The swivel of a mower's front roller turns in ball bearings, pushed up into the chassis from below. Design what keeps them in. The datum is the swivel axis and the flat seat round the bearing's mouth, which faces the ground.

1. The lower bearing is 21 mm across and ends 0.3 mm inside the seat. Its inner ring, 15 mm across, turns, and so does a sleeve flange of 14.4 mm that passes out through the opening.
2. The chassis has two holes for 3.9 mm thread-forming screws, 10 mm to either side of the axis and 19.5 mm ahead of it.
3. The seat is flat for 28 mm all round the axis. The roller's arm swings past 13 mm below it.
4. Someone freeing a jammed roller may pull down with 50 N.
5. Mud, water and fertiliser; the dealer must be able to undo it.

Two in each mower make 40,000 a year.

A flat plate does this job. It is 31 x 40 mm and 3 mm thick, with a hole 18.2 mm across. The hole leaves 1.4 mm of plate under the bearing's outer ring all round, and stays 1.9 mm clear of the turning flange.

Both screws lie ahead of the axis, so a pull bends the plate. At 50 N the moment at the screws is 50 x 19.5 = 975 N mm. The section there, 31 mm less two holes of 4.5 mm, sees 30 MPa. Glass-filled PA6 carries that even when damp, and it doesn't rust.

The plate and a 3.2 mm screw head together hang 6.2 mm below the seat, well clear of the arm. The rear corners are rounded to 14 mm, round the bearing; the front ones to 5 mm, round the screws. It is the same on both sides of the mower, so one simple mould without slides makes them all.

The part in build123d (millimetres):

```python
"""Stem retainer. The swivel axis is z; the underside is at z = 0, and the top, at z = 3, lies against the seat. The mower's nose points to -y."""

import math
from build123d import *

WALL = 3
CLEAR = 4.5
STEM_BEARING = (12, 21, 5)
RETAINER_SCREW = (10, -19.5)


def both(half):
    """A whole outline, counter-clockwise, from its half on the side of +x."""
    return [*half, *((-p[0], *p[1:]) for p in half[::-1] if p[0])]


def grown(points, by):
    """For each corner of a counter-clockwise outline: where it lies when the outline grows, and whether it is convex (1) or hollow (-1)."""
    out = []
    for before, p, after in zip([points[-1], *points], points, [*points[1:], points[0]]):
        u, v = (Vector(b[0] - a[0], b[1] - a[1]).normalized() for a, b in ((before, p), (p, after)))
        shift = Vector(u.Y + v.Y, -u.X - v.X) * (by / (1 + u.dot(v)))
        out.append((p[0] + shift.X, p[1] + shift.Y, math.copysign(1, u.cross(v).Z)))
    return out


def sides(points, z, by):
    """The lines and arcs through (x, y, corner radius), grown by so much, at the height z (a number, or a function of y)."""
    moved = grown(points, by)
    corners = [Vector(x, y, z(y) if callable(z) else z) for x, y, _ in moved]
    ends = []
    for k, (c, p) in enumerate(zip(corners, points)):
        if not p[2]:
            ends.append((c, None, c))
            continue
        radius = max(p[2] + by * moved[k][2], 0.3)
        u, v = (corners[k - 1] - c).normalized(), (corners[(k + 1) % len(corners)] - c).normalized()
        half = math.radians(u.get_angle(v)) / 2
        ends.append((c + u * (radius / math.tan(half)), c + (u + v).normalized() * (radius / math.sin(half) - radius), c + v * (radius / math.tan(half))))
    edges = []
    for (start, middle, end), (onward, _, _) in zip(ends, [*ends[1:], ends[0]]):
        edges += [Edge.make_three_point_arc(start, middle, end)] if middle else []
        edges.append(Edge.make_line(end, onward))
    return edges


def outline(points, z=0, by=0):
    return Wire(sides(points, z, by))


def paired(*places):
    """Places on the left, and their mirror images on the right."""
    return [(side * p[0], *p[1:]) for p in places for side in ((1, -1) if p[0] else (1,))]


x, y = RETAINER_SCREW
with BuildPart() as retainer:
    with BuildSketch():
        add(Face(outline(both([(x + 5.5, y - 5.5, 5), (x + 5.5, 15, 14)]))))
        Circle(STEM_BEARING[1] / 2 - 1.4, mode=Mode.SUBTRACT)
        with Locations(*paired(RETAINER_SCREW)):
            Circle(CLEAR / 2, mode=Mode.SUBTRACT)
    extrude(amount=WALL)

result = retainer.part
```
